A small crane's boom is raised by two hydraulic cylinders, and this part holds the outer end of one cylinder's foot pin. Take the pin's axis as datum. The pin is 30 mm thick and lies across the crane, 53 mm above the steel floor and 35 mm behind a steel bulkhead. The cylinder's eye ends 1 mm short of our part, and the pin reaches 24 mm beyond the eye. An M8 cross thread in the pin, 11 mm from the eye, opens upwards for a locking screw. The cylinder pushes the pin down and up to 15° forward, with about 18 kN on our side. A slanting wall leaves 31 mm beside the eye at 35 mm behind the axis; a 60 mm hole in it, in line with the pin, lets reamer and pin through. The pin's hole has to line up with one in a plate on the eye's other side. We need 120 a year, for wet yards.

The push goes down and forward, where floor and bulkhead already stand. I make a block that is welded to both, so the load runs into them mostly as compression.

It is laser-cut from 20 mm S355, 70 mm long and 88 mm high. On the 30 mm pin, 18 kN gives 18,000 / (30 × 20) = 30 MPa, which is low. The thickness also has to hold the locking screw: a 9 mm hole drilled down from the top to the pin leaves 5.5 mm of steel on each side.

The top lies 35 mm above the axis and gives the screw's head a flat seat. The free upper corner is rounded to 20 mm. The pin's hole is 30.2 mm and is reamed after welding, together with the plate opposite, because welding would pull two finished holes out of line.

The model, in FreeCAD:

```python
"""Cylinder lug. Stands on the floor, against the bulkhead; the foot pin's screw goes in from its top.
Drawn flat in side view: x runs rearward from the crane's front axle, y up from the ground (heights are called z below).
The pin's axis lies at x = 982, y = 150."""

import FreeCAD as App
import Part
from FreeCAD import Vector

FLOOR_T = 12
TUB_KNEE = 945
TUB_BOTTOM = 85
FLOOR_Z = TUB_BOTTOM + FLOOR_T
SPINE_FRONT = TUB_KNEE + 2
LIFT_FOOT = (982, 150)
LIFT_PIN_D = 30
FOOT_LUG_T = 20
FOOT_LUG_R = 35
CLEAR = {3: 3.4, 4: 4.5, 5: 5.5, 6: 6.6, 8: 9, 10: 11, 12: 13.5}  # clearance holes, ISO 273

(x, z), r = LIFT_FOOT, FOOT_LUG_R
lug = Part.makeBox(x + r - SPINE_FRONT, z + r - FLOOR_Z, FOOT_LUG_T, Vector(SPINE_FRONT, FLOOR_Z, 0))
corner = Vector(x + r, z + r, FOOT_LUG_T / 2)
lug = lug.makeFillet(20, [e for e in lug.Edges if e.CenterOfMass.distanceToPoint(corner) < 0.01])

pin_hole = Part.makeCylinder((LIFT_PIN_D + 0.2) / 2, FOOT_LUG_T, Vector(x, z, 0))
screw_hole = Part.makeCylinder(CLEAR[8] / 2, r, Vector(x, z + r, FOOT_LUG_T / 2), Vector(0, -1, 0))
lug = lug.cut(pin_hole).cut(screw_hole)

result = lug
Part.show(result)
```
